- The cryopump's cold head bolts down on this flange, at the top of the vessel's neck. The joint is opened only rarely, and it must seal 1e-9 mbar against air.
- Datum: the face on which the head sits.
- Neck: 304 tube, 101.6 mm outside and 97.6 mm inside, ending 4 mm below the datum. It's joined from inside.
- Head: 128 mm across, with a plain sealing face. A 97.4 mm boss reaches 4 mm below the datum and has to be centred. Four M5 threads, 16 mm deep, lie on a 115 mm circle. The drive covers them from above, so screws come from below.
- Seal: an O-ring, 102 mm bore and 2 mm cord.
- During a purge the inside may rise about 10 kPa above outside air, at up to 60 °C.
- Our lathe can't cut grooves in a flat face.
- 400 a year.

The flange has to centre the head, seal it and hold the neck. I turn it from 304 hollow bar, which welds to the neck and wastes little metal in the middle.

It's 10 mm thick. A 102 mm socket takes up the lower 6 mm and gives the tube 0.2 mm of play all round. The 4 mm left above is bored to 97.6 mm: it centres the head's boss within 0.1 mm and runs flush into the neck, where the inside weld goes. The bead spreads up into this fit, though, and the boss has only 0.1 mm to spare all round: a proud bead or the weld's shrinkage could keep the head from seating. So once the neck is welded in, I have the bore turned back to 97.6 mm, down to 5 mm below the face, which is 1 mm past the end of the boss. That takes a second clamping on the lathe.

The O-ring groove is milled, 2.7 mm wide and 1.5 mm deep, which squeezes the 2 mm cord by 25%. It lies between the bore and the screw holes, with 1.4 mm of metal left before the holes. These are four plain 5.5 mm holes, for screws from below.

Air presses the joint shut with 0.1 MPa × 8,495 mm² = 850 N. A purge at 10 kPa pushes back with only 85 N.

CAD program (build123d, mm):

```python
"""Neck flange."""

from math import cos, radians, sin
from build123d import *

CLEAR = {3: 3.4, 4: 4.5, 5: 5.5, 6: 6.6, 8: 9}
GROOVE = {1.5: (2.2, 1.15), 1.8: (2.4, 1.58), 2: (2.7, 1.5), 3: (4, 2.6), 3.5: (4.7, 2.7)}  # by cord: width, depth; 1.8 and 3 slide
NECK_RING = (102, 2)
EDGE = 0.5
WELD_PLAY = 0.4
NECK_D = 101.6
NECK_T = 2
FLANGE_D = 128
FLANGE_PCD = 115
NECK_FLANGE_T = 10
NECK_SOCKET = 6


def polar(r, angle):
    return r * cos(radians(angle)), r * sin(radians(angle))


def circle_of(pcd, count, start=0):
    return [polar(pcd / 2, start + 360 * k / count) for k in range(count)]


FLANGE_AT = circle_of(FLANGE_PCD, 4, 45)


def up(z, x=0, y=0):
    return Location((x, y, z))


def disc(d, z0, z1, mode=Mode.ADD):
    with Locations((0, 0, (z0 + z1) / 2)):
        Cylinder(d / 2, abs(z1 - z0), mode=mode)


def bore(d, z0, z1, at=((0, 0),)):
    with Locations(*at):
        disc(d, z0, z1, Mode.SUBTRACT)


def section(*points):
    """A half section from radii and heights, to be revolved."""
    return Face(Wire.make_polygon([(r, 0, z) for r, z in points]))


def band(d0, d1, z0, z1, mode=Mode.ADD):
    revolve(section((d0 / 2, z0), (d1 / 2, z0), (d1 / 2, z1), (d0 / 2, z1)), Axis.Z, mode=mode)


def face_groove(ring, face):
    width, depth = GROOVE[ring[1]]
    with Locations(face * up(-depth)):
        add(make_tube(sum(ring) + width, sum(ring) - width, depth), mode=Mode.SUBTRACT)


def rims(builder, d, *heights):
    return [e for e in builder.edges().filter_by(GeomType.CIRCLE)
            if abs(e.radius - d / 2) < 1e-4 and any((e.arc_center - Vector(0, 0, z)).length < 1e-4 for z in heights)]


def make_tube(d, inside, length):
    with BuildPart() as tube:
        band(inside, d, 0, length)
    return tube.part


with BuildPart() as flange:
    band(NECK_D - 2 * NECK_T, FLANGE_D, -NECK_FLANGE_T, 0)  # bore turned back to this size once the neck is welded in
    chamfer(rims(flange, FLANGE_D, -NECK_FLANGE_T, 0), EDGE)
    bore(NECK_D + WELD_PLAY, -NECK_FLANGE_T, NECK_SOCKET - NECK_FLANGE_T)
    bore(CLEAR[5], -NECK_FLANGE_T, 0, FLANGE_AT)
    face_groove(NECK_RING, up(0))

result = flange.part
```
